- Rigid dome of a winch handle's palm knob. Its bare rim shows as a red line that cannot rub off.
- Datum: the seam with the knob's lower half, z = 0, 61 mm across.
- Lower half: a throat 55.4 mm across at z -1.3 to -1.6, widening below at 30° to the axis to 56.5 mm. From z -2.9 it narrows again, to 54.8 mm at z -4.3, where the floor begins and falls away inwards. Six ribs, 1.06 mm thick at z -4 and 1 mm at their top, reach up to z -1 and out to radius 26.6; they must stop the dome from turning.
- Inside: a 28 mm sleeve up to z 8.6, a 20 mm washer to z 10.8 and a screw head to z 14.9.
- Top: carries a removable plug, 35 mm across, whose hooks need an edge to catch.
- A soft cover, 2 to 3 mm thick, is moulded over the dome and ends at the red rim.
- Palm load: 250 N down or sideways.
- Sun and salt spray; 8,000 a year.

The rim is always in the sun, so the dome is moulded in red ASA, which weathers well and is coloured right through.

Below the seam, a 4 mm skirt carries a bead that overlaps the throat by 0.45 mm a side. A ramp of 29° lets it in, and one of 30° then pulls the dome down on the seam. The bead stays sprung by 0.15 mm, so the joint doesn't rattle. There is no square ledge, and the pull-off force must be tried. Six notches in the skirt fit the ribs.

The 2.7 mm high rim ends in a step, where the cover stops. The cover fills the step, so the second mould shuts on the rim's outside. The dome's wall is between 2 and 3 mm above the rim; the collar is 1.8 mm thick at its edge and the skirt 1.5 mm at its foot.

At the top, a flat ledge at z 17.5 takes the palm's push from the plug. The 30 mm collar below it ends in an edge at z 11.5 for the hooks, and leaves the screw within reach.

The model, in CadQuery:

```python
"""Cap core. A dome whose rim shuts the cover's mould and stays in sight; its skirt snaps into the knob support and its collar takes the plug."""

import math
import cadquery as cq

DOME = ((-0.08, 1), (-1, 0.3))  # directions of the cap's outlines at the rim and at the plug


def tan(degrees):
    return math.tan(math.radians(degrees))


core_draft = 0.6
lead_in = 0.3
knob_d = 61
band_h = 2.7
rib_count = 6
rib_t = 1.2
key_depth = 3.3
snap_r = 27.6
snap_l = 4
corner_r = 0.5
barb, barb_at, barb_land, barb_angle = 0.55, 1.2, 0.3, 30
barb_z = -barb_at - barb / tan(barb_angle)
skirt_outside = [(snap_r - lead_in, -snap_l), (snap_r + barb, barb_z - barb_land), (snap_r + barb, barb_z), (snap_r, -barb_at), (snap_r, 0)]
collar_r, collar_z, ledge_z = 15, 11.5, 17.5
core_outside = [(28.3, band_h), (27.3, 9), (24, 14.6), (17.8, ledge_z)]
core_inside = [(25.6, band_h), (24.8, 8.5), (22.4, 12.8), (17, 15.3)]

section = (
    cq.Workplane("XZ")
    .moveTo(*core_outside[0])
    .spline(core_outside[1:], tangents=DOME, includeCurrent=True)
    .lineTo(collar_r + (ledge_z - collar_z) * tan(core_draft), ledge_z)
    .lineTo(collar_r, collar_z)
    .lineTo(core_inside[-1][0] - 0.2, collar_z)
    .lineTo(*core_inside[-1])
    .spline(core_inside[-2::-1], tangents=[(-x, -z) for x, z in reversed(DOME)], includeCurrent=True)
    .lineTo(core_inside[0][0] + 0.2, -snap_l)
    .polyline(skirt_outside, includeCurrent=True)
    .lineTo(knob_d / 2, 0)
    .lineTo(knob_d / 2, band_h)
    .close()
)

corners = ((snap_r, 0), core_outside[0], core_inside[-1])
core = (
    section.revolve(360, (0, 0, 0), (0, 1, 0))
    .edges("%CIRCLE")
    .filter(lambda e: any(math.hypot(e.radius() - r, e.Center().z - z) < 0.01 for r, z in corners))
    .fillet(corner_r)
)

# notches that key it on the support's ribs
notches = (
    cq.Workplane("XY", origin=(0, 0, -snap_l))
    .polarArray(snap_r, 0, 360, rib_count)
    .rect(2 * snap_l, rib_t)
    .extrude(key_depth)
)

result = core.cut(notches)
```
